Three M3 button-head screws, each tightened to about 500 N, hold a robot's moulded ABS arm to the 29 mm flange of its shoulder hub through a 3 mm web, and this piece keeps their heads from sinking into the plastic over years of indoor use. From the hub's axis (x forward, z up the arm) the screws lie at (-9.8, 1.7), (0, -10) and (9.8, 1.7), and the hub's 10 mm spigot and two 3 mm dowels end below the web's surface. The web's floor is flat up to z = 18 and walled by arcs of 12.4 mm radius about (-1, 0) and 14.1 mm about (2, -2), then by a 53.1 mm arc about (-28, 29) in front and a hollow 43.9 mm arc about (-50, 29) behind, with straight tangents between neighbouring arcs, the one in front from (15.2, -7) to (21.7, 10.3); the yearly need is 3,000.

A bare screw head rests on only 16 mm² of plastic. At 500 N that is 30 MPa, and ABS would creep until the screw is loose. One plate under all three heads spreads 1,500 N over the web that the hub's flange backs. Less the holes for spigot, dowels and screws that is about 500 mm², or 3 MPa.

I make it from 2 mm aluminium sheet, cut by laser, tumbled to take off the burrs and anodised. It is flat with three holes, so it needs no tooling.

The outline follows the arm's inner walls with a gap of about 0.3 mm, which uses nearly the whole floor and locates the plate while the screws go in. An arc of 17.5 mm radius cuts it off at the top, so that it stays on the flat part of the floor. Spigot and dowels end below the surface, so the plate needs no holes for them and stays whole in the middle.

The part in build123d (millimetres):

```python
"""Shoulder clamp plate, drawn flat about the hub's axis: its x and y are the arm's x and z, and its face at z = 0 lies on the web."""

import math
from build123d import *

DRAFT = 1
CLEAR = {1.6: 1.9, 1.7: 2, 2: 2.4, 2.2: 2.6, 2.9: 3.3, 3: 3.4}


def spot(axis, u, v, h):
    return Vector({"x": (h, u, v), "y": (u, h, v), "z": (u, v, h)}[axis])


def polar(radius, angle, about=(0, 0)):
    return about[0] + radius * math.cos(math.radians(angle)), about[1] + radius * math.sin(math.radians(angle))


def lean(depth, draft=DRAFT):
    """How far a drafted wall moves over that depth."""
    return abs(depth) * math.tan(math.radians(draft))


def wrapped(*circles):
    """An outline drawn anticlockwise round circles (u, v, r); a negative r is a hollow."""
    return lambda inset=0: [(u, v, r - inset) for u, v, r in circles]


def cornered(*points):
    """An outline through corners (u, v) or (u, v, radius)."""
    area = sum(a[0] * b[1] - a[1] * b[0] for a, b in zip(points, points[1:] + points[:1]))
    points = points if area > 0 else points[::-1]

    def circles(inset=0):
        found = []
        for before, corner, after in zip(points[-1:] + points[:-1], points, points[1:] + points[:1]):
            a, b = (Vector(*corner[:2]) - Vector(*before[:2])).normalized(), (Vector(*after[:2]) - Vector(*corner[:2])).normalized()
            turn = math.copysign(1, a.cross(b).Z)
            r = turn * max(corner[2] - turn * inset, 0.2) if len(corner) > 2 else 0
            centre = Vector(*corner[:2]) + Vector(-a.Y - b.Y, a.X + b.X) * ((inset + r) / (1 + a.dot(b)))
            found.append((centre.X, centre.Y, r))
        return found

    return circles


def trace(axis, outline, h, inset=0):
    """The outline at height h: for each line or arc its points, its edge and its centre."""
    circles, ways, found = outline(inset), [], []
    for (u0, v0, r0), (u1, v1, r1) in zip(circles, circles[1:] + circles[:1]):
        ways.append(math.atan2(v1 - v0, u1 - u0) - math.asin((r1 - r0) / math.hypot(u1 - u0, v1 - v0)))
    on = lambda c, way: spot(axis, c[0] + c[2] * math.sin(way), c[1] - c[2] * math.cos(way), h)
    for circle, following, come, go in zip(circles, circles[1:] + circles[:1], ways[-1:] + ways[:-1], ways):
        if circle[2]:
            middle = come + (go - come) % math.copysign(math.tau, circle[2]) / 2
            points = on(circle, come), on(circle, middle), on(circle, go)
            found.append((points, Edge.make_three_point_arc(*points), spot(axis, *circle[:2], 0)))
        points = on(circle, go), on(following, go)
        found.append((points, Edge.make_line(*points), None))
    return found


def sketch(axis, outline, h=0, inset=0):
    return Face(Wire([edge for _, edge, _ in trace(axis, outline, h, inset)]))


def tiers(axis, outline, *levels):
    """The outline extruded through levels (h, inset): drafted walls, facets and crowns."""
    rings = [trace(axis, outline, *level) for level in levels]
    faces = [sketch(axis, outline, *levels[0]), sketch(axis, outline, *levels[-1])]
    for low, high in zip(rings, rings[1:]):
        for (a, edge_a, centre_a), (b, edge_b, centre_b) in zip(low, high):
            if centre_a is None:
                faces.append(Face(Wire.make_polygon([*a, *b[::-1]])))
            elif (centre_a - centre_b).length < 1e-6:
                first, second = (p - centre_a for p in a[:2])
                up = spot(axis, 0, 0, 1)
                half = (first - up * first.dot(up)).get_signed_angle(second - up * second.dot(up), up)
                faces.append(Face.revolve(Edge.make_line(a[0], b[0]), 2 * abs(half), Axis(centre_a, up * math.copysign(1, half))))
            else:
                faces.append(Face.make_surface_from_curves(edge_a, edge_b))
    return Solid(Shell(faces))


def slab(axis, outline, h0, h1, draft=0, inset=0):
    """The outline extruded from h0 to h1; a positive draft narrows it toward h1."""
    if not draft:
        return Solid.extrude(sketch(axis, outline, h0, inset), spot(axis, 0, 0, h1 - h0))
    return tiers(axis, outline, (h0, inset), (h1, inset + lean(h1 - h0, draft)))


def turned(axis, at, *profile):
    """A profile of corners (r, h) or (r, h, radius), revolved about the axis through at."""
    plane = Plane(origin=spot(axis, *at, 0), x_dir=spot(axis, 0, -1, 0), z_dir=spot(axis, 0, 0, 1))
    return Solid.revolve(plane * sketch("y", cornered(*profile)), 360, Axis(plane.origin, plane.z_dir))


def rod(axis, at, d, h0, h1, draft=0):
    """A round boss or hole, d across at h0; a positive draft narrows it toward h1."""
    return turned(axis, at, (0, h0), (d / 2, h0), (d / 2 - lean(h1 - h0, draft), h1), (0, h1))


def cut(*tools):
    add(list(tools), mode=Mode.SUBTRACT)


def keep(tool):
    add(tool, mode=Mode.INTERSECT)


HUB_PCD = 20
HUB_ANGLES = (80, 180, 280)  # uneven, so that a link fits one way only
HUB_DOWELS = (40, 220)
SHOULDER_HUB_CLOCK = 90
ARM_OUTLINE = wrapped((-1, 0, 14.8), (2, -2, 16.5), (-28, 29, 55.5), (74, 97, -60), (-1.7, 107, 15.6), (3.5, 88, 28.5), (-50, 29, -41.5))
ARM_WALL = 2.2
SHOULDER_SCREWS, SHOULDER_DOWELS = ([polar(HUB_PCD / 2, a + SHOULDER_HUB_CLOCK) for a in angles] for angles in (HUB_ANGLES, HUB_DOWELS))
CLAMP_R, CLAMP_T = 17.5, 2
z = 0
screws = SHOULDER_SCREWS

with BuildPart() as plate:
    add(slab("z", ARM_OUTLINE, 0, CLAMP_T, inset=ARM_WALL + 0.5))
    keep(rod("z", (0, z), 2 * CLAMP_R, 0, CLAMP_T))
    cut(*[rod("z", p, CLEAR[3], 0, CLAMP_T) for p in screws])

result = plate.part
```
